- Closes the front of a small servo motor, holds its front bearing endways and centres the motor on the machine.
- Datum: mounting face, z to the rear, on the shaft's axis.
- Machine: a 30 h7 pilot, 3 mm proud. Outside the pilot, nothing may stand ahead of z = 0.
- Frame: 36.4 mm H6 bore with its floor at z = 5.25; three M3 threads at radius 14, at 90, 210 and 330 degrees.
- Bearing: 22 mm outer ring, front face at z = 4, backed by a shoulder in the frame. Press it only outside 19 mm diameter. A retaining clip turns ahead of it, from z = 3.2, reaching radius 6.8.
- Shaft seal 8 x 18 x 5, flush with the pilot's front and supported behind.
- Load: 82 N forward through the bearing, 58.8 N from the driven machine and up to 23 N from a preload spring. Oil may stand in front.
- 50,000 a year.

Three diameters have to run true to one another: pilot, frame register and seal bore. The cap is die-cast in A380 and all three are turned in one chucking.

The back ends at z = 5, which leaves 0.25 mm to the frame's floor. The screws therefore clamp the bearing, not the frame. Oil could creep past the register and the screws into this gap and on to the bearing, so the cap goes in on flange sealant, which fills the gap all round. A 22.4 mm pocket clears the ring, and a 19 mm relief keeps the cap off its inner parts.

The seal sits in an 18 mm bore against a step at z = 2. Behind the step the bore is 16 mm, so the clip turns with more than 1 mm of room.

M3 cap heads are 3 mm high. Their 6 mm counterbores end at z = 3.3, so the heads stay 0.3 mm behind the mounting face, with 1.7 mm of metal under them. The counterbores notch the pilot's edge in three places, and the rest of the rim does the centring. The flange lies 0.1 mm back, so the frame meets the machine first.

CAD program (CadQuery, mm):

```python
"""Bearing cap."""

import cadquery as cq
from math import cos, radians, sin

EDGE = 0.3
PILOT_D, PILOT_H = 30, 3
LEAD_IN = 0.4
M3_CLEAR = 3.4
CAP_D, CAP_T, CAP_RECESS, SLIP = 36.4, 5, 0.1, 0.02
CAP_SCREW_R, CAP_SCREW_ANGLES, CAP_CBORE_D, CAP_SEAT_Z = 14, (90, 210, 330), 6, 3.3  # the heads stay behind the mounting face
SEAL_D, SEAL_W, CAP_BORE, CAP_RELIEF = 18, 5, 16, (19, 0.5)  # rotary shaft seal 8 x 18 x 5
BEARING_Z = 4
CAP_POCKET_D = 22.4


def polar(r, angle):
    return r * cos(radians(angle)), r * sin(radians(angle))


def circle_of(r, angles):
    return [polar(r, a) for a in angles]


CAP_SCREWS = circle_of(CAP_SCREW_R, CAP_SCREW_ANGLES)

CAP_OUTSIDE = [(PILOT_D / 2 - EDGE, -PILOT_H), (PILOT_D / 2, EDGE - PILOT_H), (PILOT_D / 2, CAP_RECESS), ((CAP_D - SLIP) / 2 - 0.2, CAP_RECESS),
               ((CAP_D - SLIP) / 2, CAP_RECESS + 0.2), ((CAP_D - SLIP) / 2, CAP_T - LEAD_IN), ((CAP_D - SLIP) / 2 - LEAD_IN, CAP_T)]
CAP_INSIDE = [(CAP_POCKET_D / 2, CAP_T), (CAP_POCKET_D / 2, BEARING_Z), (CAP_RELIEF[0] / 2, BEARING_Z), (CAP_RELIEF[0] / 2, BEARING_Z - CAP_RELIEF[1]),
              (CAP_BORE / 2, BEARING_Z - CAP_RELIEF[1]), (CAP_BORE / 2, SEAL_W - PILOT_H),
              (SEAL_D / 2, SEAL_W - PILOT_H), (SEAL_D / 2, EDGE - PILOT_H), (SEAL_D / 2 + EDGE, -PILOT_H)]

cap = (
    cq.Workplane("XZ")
    .polyline(CAP_OUTSIDE + CAP_INSIDE)
    .close()
    .revolve(360, (0, 0, 0), (0, 1, 0))
    .copyWorkplane(cq.Workplane("XY", origin=(0, 0, -PILOT_H)))
    .pushPoints(CAP_SCREWS)
    .circle(CAP_CBORE_D / 2)
    .cutBlind(CAP_SEAT_Z + PILOT_H)
    .copyWorkplane(cq.Workplane("XY", origin=(0, 0, -PILOT_H)))
    .pushPoints(CAP_SCREWS)
    .circle(M3_CLEAR / 2)
    .cutBlind(CAP_T + PILOT_H)
)

result = cap
```
